A camera's pan shaft, 20 mm in diameter, runs in two 6004 bearings whose facing sides are 8 mm apart. In these bearings the inner ring reaches 27 mm diameter and the outer ring starts at about 37 mm. A sleeve 8 mm long with a 37 mm bore already separates the outer rings. An M20 x 1 lock nut, tightened to 25 N m, squeezes the inner rings together; what is wanted is the part between them, so that the pair ends up with 150 N of preload whatever the nut does. The shaft is pushed in last, past everything already in place. Ten a year.

The nut's force, about 25 / (0.2 × 0.02) = 6.3 kN, would dent the bearings' tracks if it passed through the balls. A solid ring between the inner rings takes it, and the small difference in length from the outer sleeve sets the preload. It is turned to 8 mm nominal and then lapped to suit its own two bearings.

Its ends are 26 mm in diameter for 1 mm, so they touch only the inner rings. Inside the chamfers about 157 mm² bears, which gives 40 MPa, easy for 6061.

Between the ends the diameter grows to 36 mm. That rim lies inside the 37 mm bore of the outer sleeve with 0.5 mm to spare all round. It keeps the loose ring near centre until the shaft arrives, and the shaft's chamfer does the rest. The bore is 20.1 mm, an easy slide on the shaft, with 0.5 mm lead-ins.

The model, in FreeCAD:

```python
"""Inner spacer. Takes the lock nut's force past the balls. It is lapped to suit the two bearings, for 150 N of preload; its rim centres it until the shaft is in."""

import FreeCAD as App
import Part
from FreeCAD import Vector

HOUSING_H = 36
HOUSING_LIP = 4
PAN_SHAFT = 20
PLATE_HOLE = 37
NUT_FACE = 26
BEARINGS = {"608": (8, 22, 7, 12.5), "6001": (12, 28, 8, 17.1), "6004": (20, 42, 12, 27), "6901": (12, 24, 6, 15.8)}
LEAD = 0.5  # lead-in at both ends of the bore


def steps(start, *rows, lead=LEAD, bore=False):
    """The (r, z) outline of a shaft or bore from rows of (diameter, end), with its sharp corners chamfered."""
    line, way = [], 1 if bore else -1
    for k, (d, end) in enumerate(rows):
        first, last = (not 0 <= j < len(rows) or way * (rows[j][0] - d) > 2 * lead for j in (k - 1, k + 1))
        line += [(d / 2 + way * lead, start), (d / 2, start + lead)] if first and lead else [(d / 2, start)]
        line += [(d / 2, end - lead), (d / 2 + way * lead, end)] if last and lead else [(d / 2, end)]
        start = end
    return line


def turned(outside, inside=None):
    """Half a section about z, for revolve."""
    outline = outside + (inside or [(0, outside[0][1]), (0, outside[-1][1])])[::-1]
    points = [Vector(r, 0, z) for r, z in outline]
    return Part.Face(Part.makePolygon(points + points[:1]))


SPACER_H = HOUSING_H - HOUSING_LIP - 2 * BEARINGS["6004"][2]
INNER_SPACER = steps(0, (NUT_FACE, 1), (PLATE_HOLE - 1, SPACER_H - 1), (NUT_FACE, SPACER_H), lead=0.3), steps(0, (PAN_SHAFT + 0.1, SPACER_H), bore=True)

spacer = turned(*INNER_SPACER).revolve(Vector(0, 0, 0), Vector(0, 0, 1), 360)

result = spacer
Part.show(result)
```
